- Body of a food processor's slicing disc; gauges 3.5 mm slices and lets them through. 50,000 a year.
- Datum: spin axis; food face z = 0, drive side +z.
- Stem: 20 mm hexagon, end chamfered 1 mm, entering from +z. The disc rests on its end. The lid is 10 mm beyond that end; a 30 mm collar starts 35 mm back. Juice drips outside the collar.
- Bowl: 150 mm inside.
- Two blades, 180° apart, 0.8 mm thick, curved about (16.3, 37.3). Flange: radius 33 to 41, seated at z = 2.7. Edge: radius 49.5, z = −3.5. Ends: 17.8 and 69.9 from the axis.
- Rivets per blade: 2.2 mm, at (20.2, −0.1), (44.9, 12.9), (53.8, 39.3); 5 mm, 120° countersunk heads on the food side, gripping 3.7 mm of carrier.
- Loads: 2 N m; feed 40 N, rarely 100 N.
- Food contact, 70 °C washing, lifted out by hand.

The feed bends a plate that two long slots nearly cut through, so stiffness leads. The carrier is food-grade acetal, injection moulded with a straight pull and 0.5 to 0.6° of draft on its tall walls. A 3 mm plate carries straight ribs up to 20 mm high, a curved rib along each slot and an unbroken 12.5 mm rim, all measured from the food face.

Each flange lies in a seat 0.3 mm deep. A 1 mm land on the food side brings the plastic there to the 3.7 mm that the rivets grip. The slot's front wall stands 3.75 mm beyond the edge in plan, to let the slice through.

The socket is 20.2 mm across flats at its floor and 30.5 mm deep, which limits rocking and stays clear of the collar. With a 4.5 mm floor, the edges run 2 mm under the lid. A splash ring, 32 mm inside at its free end, drips outside the collar. A 14 mm boss, as high as the edges, gives fingers a hold.

The part in build123d (millimetres):

```python
"""Carrier."""

from math import cos, radians, sin, tan
from build123d import *

DISC_R = 73
PLATE = 3
EDGE_ROUND = 0.8  # round the food face
ROOT_FILLET = 0.75
DRAFT = 0.6
RIM_WALL, RIM_H = 2.3, 12.5
RING_R, RING_WALL, RING_H = 17.1, 1.1, 20
HUB_R, HUB_H = 13, 35
STEM_AF, STEM_PLAY = 20, 0.2  # the machine's own hexagonal stem; its end seats on the floor and its flats stay free
SOCKET_DRAFT = 0.5  # the socket opens from its floor
SOCKET_FLOOR = 4.5
LEAD_IN_R, LEAD_IN_ANGLE = 12.4, 15
RECESS_D, RECESS_FLOOR = 13, 2.5
CENTRE_HOLE_D = 7
BOSS_D = 14  # pierced boss on the food face, as high as the edges, by which the disc is lifted off
WEBS, WEB_WALL, WEB_H = 6, 1.8, 14.5
RIB_ANGLE, RIB_WALL, RIB_KNEE_R = 120, 1.5, 30  # straight ribs
POST_D, POST_AT = 3.3, 28
RIM_POST_D, RIM_POST_AT, RIM_POST_H = 4.6, 67, 13.5
DIMPLE_D, DIMPLE_DEPTH = 1.2, 0.3
BLADES = 2
ARC_CENTRE = (16.3, 37.3)
CURVED_RIB_R, CURVED_RIB_WALL, CURVED_RIB_H = 53.4, 1.2, 14.5
CURVED_RIB_FROM, CURVED_RIB_TO = -97.5, -16
CURVED_RIB_KNEE_R = 50  # where the rib begins to fall, from the disc's axis
SEAT_DEPTH, SEAT_FILLET = 0.3, 0.5
SEAT_R, SLOT_R = 41, 42  # the slot's rear wall slopes under the blade's step, from the seat to the food face
SEAT_PLAY, SEAT_TIP_R = 0.4, 4
LAND_H, LAND_RAMP = 1, 12  # raised land on the food face that stiffens the plate behind each slot
SLICE = 3.5  # height of the edge over the food face
BACK_R = 33
LIP_R = 46.6
BLADE_TO_R = 69.9
RIVETS, RIVET_R, RIVET_FROM, RIVET_PITCH = 3, 37.6, -84, 43.5
HEAD_D = 5
HEAD_ANGLE = 120
RIVET_HOLE_D = 2.4  # in blade and carrier
LEAN = tan(radians(DRAFT))
RIM_R = DISC_R - LEAN * (RIM_H - EDGE_ROUND)
RIM_MID_R, RING_MID_R = RIM_R - RIM_WALL / 2, RING_R - RING_WALL / 2
SEAT_Z = PLATE - SEAT_DEPTH
ARC_AXIS = Axis(ARC_CENTRE, (0, 0, 1))
ARC_PLANE = Plane(ARC_CENTRE, x_dir=(1, 0, 0), z_dir=(0, -1, 0))
ON_FLOOR = (Align.CENTER, Align.CENTER, Align.MIN)


def polar(radius, angle, centre=(0, 0)):
    return centre[0] + radius * cos(radians(angle)), centre[1] + radius * sin(radians(angle))


RIVET_SPOTS = [polar(RIVET_R, RIVET_FROM + k * RIVET_PITCH, ARC_CENTRE) for k in range(RIVETS)]
BLADE_TURNS = [Rot(0, 0, k * 360 / BLADES) for k in range(BLADES)]
RIVET_PLACES = [turn * Pos(spot) for turn in BLADE_TURNS for spot in RIVET_SPOTS]


def wall(inner, outer, height):
    """Section of a drafted wall that stands on the food face."""
    return [(inner - LEAN * height, 0), (outer + LEAN * height, 0), (outer, height), (inner, height)]


def post(radius, height):
    """A drafted round post that stands on the food face."""
    return Solid.make_cone(radius + LEAN * height, radius, height)


def crescent(inner, outer, from_r, to_r):
    """The band between two arcs about the arc centre, from hub to rim."""
    with BuildSketch() as band:
        with Locations(ARC_CENTRE):
            Circle(outer)
            Circle(inner, mode=Mode.SUBTRACT)
        Circle(to_r, mode=Mode.INTERSECT)
        Circle(from_r, mode=Mode.SUBTRACT)
    return band.faces().sort_by(Axis.X)[-1]


def crown(height, knee_r):
    """Envelope of a rib: level out to the knee, then falling to the rim."""
    with BuildPart() as envelope:
        with BuildSketch(Plane.XZ):
            Polygon((RING_MID_R, 0), (RIM_R, 0), (RIM_R, RIM_H), (RIM_R - RIM_WALL, RIM_H),
                    (knee_r, height), (RING_MID_R, height), align=None)
        revolve(axis=Axis.Z)
    return envelope.part


def carrier_walls():
    """Rim, splash ring, ribs and posts: all that borders the open plate."""
    with BuildPart() as straight_rib:
        with BuildSketch(Plane.YZ):
            Polygon(*wall(-RIB_WALL / 2, RIB_WALL / 2, RING_H), align=None)
        extrude(amount=RIM_MID_R)
        add(crown(RING_H, RIB_KNEE_R), mode=Mode.INTERSECT)
        with Locations((POST_AT, 0)):
            add(post(POST_D / 2, RING_H))  # ejector post

    with BuildPart() as curved_rib:
        with BuildSketch(ARC_PLANE.rotated((0, 0, CURVED_RIB_FROM))):
            Polygon(*wall(CURVED_RIB_R, CURVED_RIB_R + CURVED_RIB_WALL, CURVED_RIB_H), align=None)
        revolve(axis=ARC_AXIS, revolution_arc=CURVED_RIB_TO - CURVED_RIB_FROM)
        add(crown(CURVED_RIB_H, CURVED_RIB_KNEE_R), mode=Mode.INTERSECT)

    with BuildPart() as walls:
        with BuildSketch(Plane.XZ):
            Polygon(*wall(RIM_R - RIM_WALL, RIM_R, RIM_H), align=None)
            Polygon(*wall(RING_R - RING_WALL, RING_R, RING_H), align=None)
        revolve(axis=Axis.Z)
        with Locations(*BLADE_TURNS):
            add(straight_rib.part, rotation=(0, 0, RIB_ANGLE))
            add(curved_rib.part)
        with Locations(polar(RIM_POST_AT, RIB_ANGLE)):
            add(post(RIM_POST_D / 2, RIM_POST_H))
    return walls.part


def blade_opening():
    """Slot for the slices, and beside it the seat for the blade's flange."""
    top = PLATE + 2 * ROOT_FILLET
    with BuildPart() as seat:
        with BuildSketch(Plane.XZ) as trough:
            Polygon((RING_R + LEAN * (RING_H - SEAT_Z), SEAT_Z), (RIM_R - RIM_WALL - LEAN * (RIM_H - SEAT_Z), SEAT_Z),
                    (RIM_R - RIM_WALL, RIM_H), (RING_R, RING_H), align=None)
            fillet(trough.vertices().group_by(Axis.Y)[0], SEAT_FILLET)
        revolve(axis=Axis.Z)
        with BuildSketch() as plan:
            add(crescent(BACK_R - SEAT_PLAY, LIP_R, RING_MID_R, RIM_MID_R - SEAT_PLAY))
            fillet(plan.vertices().sort_by(Axis.Y)[-1], SEAT_TIP_R)
        extrude(amount=top, mode=Mode.INTERSECT)

    with BuildPart() as opening:
        with BuildSketch():
            add(crescent(SEAT_R, CURVED_RIB_R + CURVED_RIB_WALL / 2, RING_MID_R, RIM_MID_R))
            split(bisect_by=Plane.XZ.rotated((0, 0, RIB_ANGLE)))  # the slot ends at the straight rib
        extrude(amount=top)
        with Locations(ARC_CENTRE):
            Cone(SLOT_R, SEAT_R, SEAT_Z, align=ON_FLOOR, mode=Mode.SUBTRACT)
        add(seat.part)
    return opening.part


def blade_land():
    """It carries the rivets' heads, and falls to the food face behind them and toward hub and rim."""
    with BuildPart() as land:
        with BuildSketch(Plane.XZ):
            Polygon((HUB_R, 0), (RING_R, -LAND_H), (BLADE_TO_R, -LAND_H), (RIM_MID_R, 0), align=None)
        revolve(axis=Axis.Z)
        with BuildSketch(Plane.XZ):
            Polygon((0, 0), (LAND_RAMP, -LAND_H), (DISC_R, -LAND_H), (DISC_R, 0), align=None)
        extrude(amount=DISC_R, both=True, mode=Mode.INTERSECT)
        with Locations((*ARC_CENTRE, -LAND_H)):
            Cone(SLOT_R - LAND_H / 2, SLOT_R, LAND_H, align=ON_FLOOR, mode=Mode.INTERSECT)
    return land.part


walls = carrier_walls()
with BuildPart() as carrier:
    Cylinder(RIM_MID_R, PLATE, align=ON_FLOOR)
    add(walls)

    # Hub, tied to the splash ring by webs
    add(post(HUB_R, HUB_H))
    with BuildSketch(*[Plane.YZ.rotated((0, 0, k * 360 / WEBS)) for k in range(WEBS)]):
        Polygon(*wall(-WEB_WALL / 2, WEB_WALL / 2, WEB_H), align=None)
    extrude(amount=RING_MID_R)

    # Fillets at the roots of all walls, then the openings
    fields = carrier.faces().filter_by(Plane.XY).filter_by_position(Axis.Z, PLATE - 0.01, PLATE + 0.01)
    fillet(fields.edges(), ROOT_FILLET)
    with Locations(*BLADE_TURNS):
        add(blade_opening(), mode=Mode.SUBTRACT)
    add(walls)  # the walls run on through the openings, down to the food face
    fillet(carrier.faces().sort_by(Axis.Z)[0].outer_wire().edges(), EDGE_ROUND)

    # Lifting boss and lands on the food face
    add(post(BOSS_D / 2, SLICE), rotation=(180, 0, 0))
    fillet(carrier.edges(Select.LAST).filter_by(GeomType.CIRCLE), ROOT_FILLET)
    with Locations(*BLADE_TURNS):
        add(blade_land())

    # Drive socket with its lead-in, recess and centre hole
    with BuildSketch(Plane.XY.offset(SOCKET_FLOOR)):
        RegularPolygon((STEM_AF + STEM_PLAY) / 2, 6, major_radius=False)
    extrude(amount=HUB_H, taper=-SOCKET_DRAFT, mode=Mode.SUBTRACT)
    floor = carrier.faces().filter_by(Plane.XY).sort_by_distance((0, 0, SOCKET_FLOOR))[0]
    fillet(floor.edges(), ROOT_FILLET)
    with Locations((0, 0, HUB_H)):
        CounterSinkHole(CENTRE_HOLE_D / 2, LEAD_IN_R, counter_sink_angle=180 - 2 * LEAD_IN_ANGLE)
    with Locations((0, 0, RECESS_FLOOR)):
        Cone(RECESS_D / 2, RECESS_D / 2 + LEAN * SOCKET_FLOOR, SOCKET_FLOOR, align=ON_FLOOR, mode=Mode.SUBTRACT)

    # Rivet holes, countersunk in the lands
    with Locations(*[place * Location((0, 0, -LAND_H), (180, 0, 0)) for place in RIVET_PLACES]):
        CounterSinkHole(RIVET_HOLE_D / 2, HEAD_D / 2, counter_sink_angle=HEAD_ANGLE)

    # Dimple in the rim, opposite the rim post
    with Locations((*polar(RIM_MID_R, RIB_ANGLE + 180), RIM_H)):
        Hole(DIMPLE_D / 2, DIMPLE_DEPTH)

result = carrier.part
```
